A toothed belt, HTD 3M and 12 mm wide, brings a motor's turning to the hollow input shaft of a robot's forearm reducer by way of this pulley. The motor's pulley has 36 teeth, and the shaft must turn at three quarters of the motor's speed, up to 3,750 rpm.

The shaft is 38 mm outside, with six M3 threads on a 33.5 mm circle in its end face, and the belt's middle lies level with that face. A cable liner, 25 mm across, runs out through the shaft and doesn't turn with it. The belt pulls with up to 112 N; the motor's pulley guides its edge on the side away from the reducer, and this one must guide the other. We need 200 a year.

Three quarters of the speed means 36 × 4/3 = 48 teeth, about 45 mm across. Over a 38 mm shaft that leaves only 2.3 mm of metal under the grooves, so there is no room for a key.

Instead, a web inside the pulley bears on the shaft's end face and takes six M3 screws. The torque is small: 112 N × 22.9 mm = 2.6 N m. At 1.1 N m each screw clamps with about 1.8 kN, and together they hold some 27 N m by friction.

The teeth are 14 mm wide for a 12 mm belt. The web begins at half that width, which puts the belt's middle on the shaft's end. Its 27 mm hole passes the cable liner with 1 mm all round.

On the reducer's side a 52 mm rim, 4 mm thick, stands about 2 mm above the belt's back and guides it. The pulley is turned from 6061-T6, and its grooves are cut with eased lips.

The part in build123d (millimetres):

```python
"""Roll pulley."""

import math
from typing import NamedTuple
from build123d import *

class Holes(NamedTuple):
    """Equal holes along one axis, from the level of their mouth to the end of their full diameter."""

    axis: str
    spots: list
    mouth: float
    end: float
    d: float
    kind: str = "through"  # through, flat (a seat or counterbore), thread (blind), nut (tapped through), pin (reamed, blind), sunk (countersunk for a screw of size d)


def ring(count, circle, start=0, centre=(0, 0)):
    turns = [math.radians(start + 360 * k / count) for k in range(count)]
    return [(centre[0] + circle / 2 * math.cos(a), centre[1] + circle / 2 * math.sin(a)) for a in turns]


PITCH = {3: 0.5, 4: 0.7, 5: 0.8, 6: 1, 8: 1.25, 10: 1.5, 12: 1.75, 16: 2, 32: 1.5}
TAP_DRILL = {3: 2.5, 4: 3.3, 5: 4.2, 6: 5, 8: 6.8, 10: 8.5, 12: 10.2, 16: 14, 32: 30.5}
CLEAR = {3: 3.4, 4: 4.5, 5: 5.5, 6: 6.6, 8: 9, 10: 11, 12: 13.5}
SUNK_HEAD = 2.24
DRILL_POINT = 140
LEAD = 0.5  # lead-in chamfer
BELT_PITCH = 3
BELT_LINE = 0.38
GROOVE_D = 2
GROOVE_SINK = 0.2
LIP_D, LIP_OUT = 3, 1  # a wider cutter, set further out, eases the tips of the teeth


class Pulley(NamedTuple):
    """A toothed pulley; its teeth begin at 0, and its hub, which is also the belt's flange, lies below."""

    teeth: int
    bore: float
    hub_d: float
    hub_l: float
    width: float
    key: int


ROLL_PULLEY = Pulley(48, 38, 52, 4, 14, 0)
ROLL_PULLEY_HOLES = Holes("Z", ring(6, 33.5), ROLL_PULLEY.width, ROLL_PULLEY.width / 2, CLEAR[3])
ROLL_WEB_BORE = 27
WAY = {"X": Vector(1, 0, 0), "Y": Vector(0, 1, 0), "Z": Vector(0, 0, 1)}
CUT = Mode.SUBTRACT


def point(axis, spot, level):
    u, v = spot
    return Vector({"X": (level, u, v), "Y": (u, level, v), "Z": (u, v, level)}[axis])


def outline(*corners):
    """A polygon; a third number rounds that corner."""
    turn = sum(a[0] * b[1] - a[1] * b[0] for a, b in zip(corners, corners[1:] + corners[:1]))
    with BuildSketch() as shape:
        Polygon(*[c[:2] for c in (corners if turn > 0 else corners[::-1])], align=None)
        for u, v, radius in [c for c in corners if len(c) == 3]:
            fillet(shape.vertices().sort_by_distance((u, v, 0))[0], radius)
    return shape.sketch


def revolved(axis, corners, spots):
    radial = WAY["Y" if axis == "X" else "X"]
    plane = Plane((0, 0, 0), x_dir=radial, z_dir=radial.cross(WAY[axis]))
    solid = Solid.revolve(plane * outline(*corners).face(), 360, Axis((0, 0, 0), WAY[axis]))
    return [Pos(point(axis, spot, 0)) * solid for spot in spots]


def spun(axis, corners, spots=((0, 0),), mode=Mode.ADD):
    """Revolves (radius, level) corners about the axis through each spot."""
    add(revolved(axis, corners, spots), mode=mode)


def drilled_to(holes):
    """Where the drill's full diameter ends in a blind hole."""
    spare = 3 * PITCH[holes.d] if holes.kind == "thread" else 1
    return holes.end + math.copysign(spare, holes.end - holes.mouth)


def pilot_drill(holes):
    return {"thread": TAP_DRILL.get(holes.d), "nut": TAP_DRILL.get(holes.d), "pin": round(holes.d) - 0.2, "sunk": CLEAR.get(holes.d)}.get(holes.kind, holes.d)


def drill(*patterns, place=Location()):
    tools = []
    for holes in patterns:
        way, r = math.copysign(1, holes.end - holes.mouth), holes.d / 2
        if holes.kind in ("thread", "pin"):
            core, bottom = pilot_drill(holes) / 2, drilled_to(holes)
            tip = bottom + way * core / math.tan(math.radians(DRILL_POINT / 2))
            corners = [(0, holes.mouth), (r, holes.mouth), (r, holes.end), (core, holes.end), (core, bottom), (0, tip)]
        elif holes.kind == "sunk":
            core, head = pilot_drill(holes) / 2, SUNK_HEAD * r
            corners = [(0, holes.mouth), (head, holes.mouth), (core, holes.mouth + way * (head - core)), (core, holes.end), (0, holes.end)]
        else:
            end = holes.end + (0 if holes.kind == "flat" else way * 0.3)
            corners = [(0, holes.mouth), (r, holes.mouth), (r, end), (0, end)]
        tools += revolved(holes.axis, corners, holes.spots)
    add([place * tool for tool in tools], mode=CUT)


def broken(corners, *which, size=LEAD):
    """The same corners, with those whose number is named chamfered."""
    out = []
    for k, here in enumerate(corners):
        toward = lambda other: tuple(round(a + (b - a) * size / math.dist(here, other), 3) for a, b in zip(here, other))
        out += [toward(corners[k - 1]), toward(corners[(k + 1) % len(corners)])] if k in which else [here]
    return out


def turned(axis, corners, *holes):
    with BuildPart() as piece:
        spun(axis, corners)
        if holes:
            drill(*holes)
    return piece.part


def pulley_radius(pulley):
    return round(pulley.teeth * BELT_PITCH / 2 / math.pi - BELT_LINE, 2)


def pulley_section(pulley, stock=0):
    r, bore, floor = pulley_radius(pulley) + stock, pulley.bore / 2, ROLL_PULLEY_HOLES.end
    inside = [(bore, pulley.width)] if pulley.key else [(ROLL_WEB_BORE / 2, pulley.width), (ROLL_WEB_BORE / 2, floor), (bore, floor)]
    return broken([(bore, -pulley.hub_l), (pulley.hub_d / 2, -pulley.hub_l), (pulley.hub_d / 2, 0), (r, 0), (r, pulley.width), *inside], 0, 1, 5, size=0.3)


def pulley_holes(pulley):
    """The grooves for the belt's teeth, and their eased lips."""
    r = pulley_radius(pulley)
    return [Holes("Z", ring(pulley.teeth, 2 * (r + out), 180 / pulley.teeth), pulley.width, 0, d, "flat") for out, d in ((-GROOVE_SINK, GROOVE_D), (LIP_OUT, LIP_D))]


result = turned('Z', pulley_section(ROLL_PULLEY), *pulley_holes(ROLL_PULLEY), ROLL_PULLEY_HOLES)
```
